Cold air, about 550 m³/h, leaves an air conditioner for the cabinet through a window 336 mm wide and 293 mm high in a 1.5 mm steel panel, and this grille covers the window, keeps 12 mm fingers out and sends stray drops back into the condensate pan. From the middle of the window's lower edge, pilot holes of 3.2 mm lie 178 mm to each side at heights of 34 and 296 mm, the pan's rim is 10 mm down, and its rear wall ends 6 mm in from the panel's outer face. The grille must come off through a cabinet cut-out 376 mm wide for washing, and a gasket leaves it 380 mm of width and 310 mm of height above the datum; yearly need is 2,000.

Many equal slots suit a turret punch, so the grille is punched from 1.21 mm galvanised sheet and bent once. Slots of 30 × 7 mm stop a 12 mm finger. Twenty-five rows in brick bond give 0.052 m², so the air leaves at about 3 m/s.

The plate is 370 mm wide, which covers the window by 17 mm a side and still passes the 376 mm cut-out. Four 5 mm holes take tapping screws into the panel's pilots.

The lower edge is bent inward and down to a drip lip 320 mm wide, which enters the window with 8 mm to spare at each side. Its tip reaches 12 mm in, so drops fall 6 mm inside the pan's rear wall.

CAD program (CadQuery, mm):

```python
"""Outlet grille. The cold air outlet, screwed to the panel's outer face. Its drip lip reaches in over the pan.

y = 0 on the panel's outer face, y toward the cabinet; the window's lower edge lies at z = 425, its middle at x = 0.
"""

import math
import cadquery as cq

SHEET = 1.21
BEND_R = 1.5
WIDE_HOLE = 5
SLOT_L, SLOT_H, SLOT_PITCH, ROW_PITCH, END_SLOT_L = 30, 7, 33.5, 10, 13
GRILLE_COLUMNS = 10
OUTLET_Z = 425
OUTLET_TOP = 718
OUTLET_ROWS = 25
OUTLET_SCREW_ZS, OUTLET_LAP, DRIP_LIP, DRIP_HALF, DRIP_SLOPE = (-131, 131), 10, 14, 160, 30
FAN_PLATE_W = 370
FAN_PLATE_SCREW_X = 178
EVAPORATOR_Z = 590


def polar(r, angle):
    return r * math.cos(math.radians(angle)), r * math.sin(math.radians(angle))


def both_sides(x, zs):
    return [(s * x, z) for s in (-1, 1) for z in zs]


OUTLET_SCREWS = both_sides(FAN_PLATE_SCREW_X, OUTLET_SCREW_ZS)

knee, top, (reach, drop) = OUTLET_Z + 3, OUTLET_TOP + OUTLET_LAP, polar(DRIP_LIP, DRIP_SLOPE)

# Section of the bent sheet, with sharp corners at the knee
lip_angle = math.atan2(drop, reach + SHEET)
sin_lip, cos_lip = math.sin(lip_angle), math.cos(lip_angle)
inner_knee = knee + SHEET * cos_lip / (1 + sin_lip)
grille = (
    cq.Workplane("YZ")
    .polyline([
        (-reach, knee - drop),
        (SHEET, knee),
        (SHEET, top),
        (0, top),
        (0, inner_knee),
        (-reach - SHEET * sin_lip, knee - drop + SHEET * cos_lip),
    ])
    .close()
    .extrude(FAN_PLATE_W / 2, both=True)
)
grille = grille.edges(cq.selectors.NearestToPointSelector((0, SHEET, knee))).fillet(BEND_R + SHEET)
grille = grille.edges(cq.selectors.NearestToPointSelector((0, 0, inner_knee))).fillet(BEND_R)

# The lip stops short of both sides
lip_ends = (
    cq.Workplane("XY")
    .pushPoints([(-FAN_PLATE_W / 2, 0), (FAN_PLATE_W / 2, 0)])
    .box(FAN_PLATE_W - 2 * DRIP_HALF, 2 * DRIP_LIP, 2 * (drop + 3))
    .translate((0, 0, knee - drop))
)
grille = grille.cut(lip_ends)

# Screw holes
front = cq.Workplane("XZ", origin=(0, 0, EVAPORATOR_Z))
grille = grille.cut(front.pushPoints(OUTLET_SCREWS).circle(WIDE_HOLE / 2).extrude(-SHEET))

# Slots in brick bond, with short ones that end every second row
long_rows, short_rows = (OUTLET_ROWS + 1) // 2, OUTLET_ROWS // 2
end_spacing = (GRILLE_COLUMNS - 1) * SLOT_PITCH + SLOT_L - END_SLOT_L
for pitch, columns, rows, length in (
    (SLOT_PITCH, GRILLE_COLUMNS, long_rows, SLOT_L),
    (SLOT_PITCH, GRILLE_COLUMNS - 1, short_rows, SLOT_L),
    (end_spacing, 2, short_rows, END_SLOT_L),
):
    slots = front.rarray(pitch, 2 * ROW_PITCH, columns, rows).rect(length, SLOT_H).extrude(-SHEET)
    grille = grille.cut(slots)

result = grille
```
